This piece joins a lifting suit's right shoulder hinge to its back. Take the upright hinge axis, at the hinge's mid-height, as datum.

A block 22 mm thick swings 30° either way on a 10 mm pin there. With its bush flanges it needs a 25 mm gap, and its stop flats must meet a face 11.2 mm inboard of the axis. A support sheet passes 17.5 mm below the datum at a point 22 mm inboard, and rises from there at 20° toward the neck. Its four M5 clearance holes lie 8 and 76 mm up the slope, 14 mm apart fore and aft. From behind comes a level square tube, 25 × 25 × 1.5 mm, tilted with the slope, lying on the sheet and centred 30 mm up it. It ends 14 mm behind the datum and has a 5.5 mm cross hole, parallel to the slope, 20 mm from its end.

The arm's drive tips the pin with up to 63 N m. Two a year.

The piece has to turn a sloping seat into an upright fork and pass 63 N m into a tube. At two a year I mill it from solid 6061-T6, from the front and then round the plug. The fork's gap is cut from its open outboard end: from the front, the cutter would leave the inner corners round, and a radius over 1.5 mm there would foul the block at its stops.

The ears are 5 mm thick, so their middles stand 30 mm apart. The torque puts 63 / 0.03 = 2,100 N on each, or 42 MPa on the pin hole. They are reamed in line in a jig. The fork's root is the flat stop face, 11.2 mm from the pin.

The body is 28 mm wide, 25 high and 85 long on the slope, with four M5 threads 12 mm deep in its underside. A plug 21.8 mm square and 40 long goes into the tube's 22 mm inside; the 0.2 mm of play is room for epoxy, and a 5.5 mm hole takes a cross bolt. An 18 mm bore through plug and body, and a second beside it, save weight. Two M3 threads in front hold a cover over them. The top has a slot, 1.5 mm deep on the slope and 6.5 mm at its outboard end, where it runs into the fork's higher top.

The model, in CadQuery:

```python
"""Yoke rail right. Lies on the shoulder's slope and ends in the fork of the shoulder swivel; its hollow square plug goes back into the spar."""

import math
import cadquery as cq

M5_CLEAR = 5.5
TAP_DEPTH, CORE_DEPTH = 12, 15  # blind M5
PIN_D = 10
TONGUE_T, EAR_T, HINGE_R, ROOT = 22, 5, 11, 11.2  # a fork's root is its hinge's stop
FORK_GAP = TONGUE_T + 3
FORK_TOP = FORK_GAP / 2 + EAR_T
SPAR = 25
SPAR_WALL = 1.5
SPAR_CORNER = 2
PLUG_L = 40
PLUG_BORE = 18
PLUG_PLAY = 0.2
SLOPE = 20
YOKE_W = 85
RAIL_W, RAIL_KNEE, SPAR_AT = 28, 22, -30  # along the rail, x runs outward to its knee
RAIL_SCREWS = [(x, y) for x in (-8, -76) for y in (-7, 7)]
COVER_SCREWS = (-15, -46)


def sin(angle):
    return math.sin(math.radians(angle))


def cos(angle):
    return math.cos(math.radians(angle))


RAIL_FOOT = cq.Plane((-RAIL_KNEE, 0, -FORK_TOP), (cos(SLOPE), 0, -sin(SLOPE)), (sin(SLOPE), 0, cos(SLOPE)))  # the rail's face on the yoke, from the swivel
RAIL_FRONT = cq.Plane(RAIL_FOOT.toWorldCoords((0, -RAIL_W / 2, SPAR / 2)), RAIL_FOOT.xDir, (0, -1, 0))  # the middle of the left rail's front face
PLUG_BOLT = cq.Plane(RAIL_FOOT.toWorldCoords((SPAR_AT, (RAIL_W + PLUG_L) / 2, SPAR / 2)), (0, 1, 0), RAIL_FOOT.xDir)
RAIL_BORE_X, RAIL_SLOT_DEPTH = -60, 1.5


def on_slope(x, z):
    point = RAIL_FOOT.toWorldCoords((x, 0, z))
    return point.x, point.z


hollow = on_slope(-(2 * FORK_TOP - SPAR * cos(SLOPE)) / sin(SLOPE), SPAR)
rail = (
    cq.Workplane("XZ")
    .polyline([
        (-RAIL_KNEE, -FORK_TOP),
        (HINGE_R, -FORK_TOP),
        (HINGE_R, FORK_TOP),
        hollow,
        on_slope(-YOKE_W, SPAR),
        on_slope(-YOKE_W, 0),
    ])
    .close()
    .extrude(RAIL_W / 2, both=True)
    .edges("|Y and >X").fillet(3)
    .edges("|Y and >Z").fillet(4)
    .edges(cq.selectors.NearestToPointSelector((hollow[0], 0, hollow[1]))).fillet(10)
)

plug_w = SPAR - 2 * SPAR_WALL - PLUG_PLAY
plug = (
    cq.Workplane(RAIL_FRONT)
    .workplane(offset=-RAIL_W)
    .center(SPAR_AT, 0)
    .rect(plug_w, plug_w)
    .extrude(-PLUG_L)
    .edges("|Y").fillet(SPAR_CORNER)
)

# The slot in the rail's top
rail_slot = (
    cq.Workplane(RAIL_FOOT)
    .workplane(offset=SPAR - RAIL_SLOT_DEPTH)
    .center(-48, 0)
    .slot2D(56, 9)
    .extrude(SPAR)
)

part = (
    rail.union(plug)
    .copyWorkplane(cq.Workplane(RAIL_FRONT))
    .pushPoints([(SPAR_AT, 0), (RAIL_BORE_X, 0)])
    .hole(PLUG_BORE)
    .cut(cq.Workplane(PLUG_BOLT).circle(M5_CLEAR / 2).extrude(SPAR / 2, both=True))
    .cut(rail_slot)
    .cut(cq.Workplane("XY").box(2 * ROOT, RAIL_W, FORK_GAP))
    .cut(cq.Workplane("XY").circle(PIN_D / 2).extrude(2 * FORK_TOP, both=True))
)
part = (
    part.copyWorkplane(cq.Workplane(cq.Plane(RAIL_FOOT.origin, RAIL_FOOT.xDir, -RAIL_FOOT.zDir)))
    .pushPoints(RAIL_SCREWS)
    .cboreHole(4.2, 5, TAP_DEPTH, CORE_DEPTH)
)
part = (
    part.copyWorkplane(cq.Workplane(RAIL_FRONT))
    .pushPoints([(x, 0) for x in COVER_SCREWS])
    .cboreHole(2.5, 3, 8, 10)  # M3, tapped 8 deep
)

result = part.mirror("XZ")
```
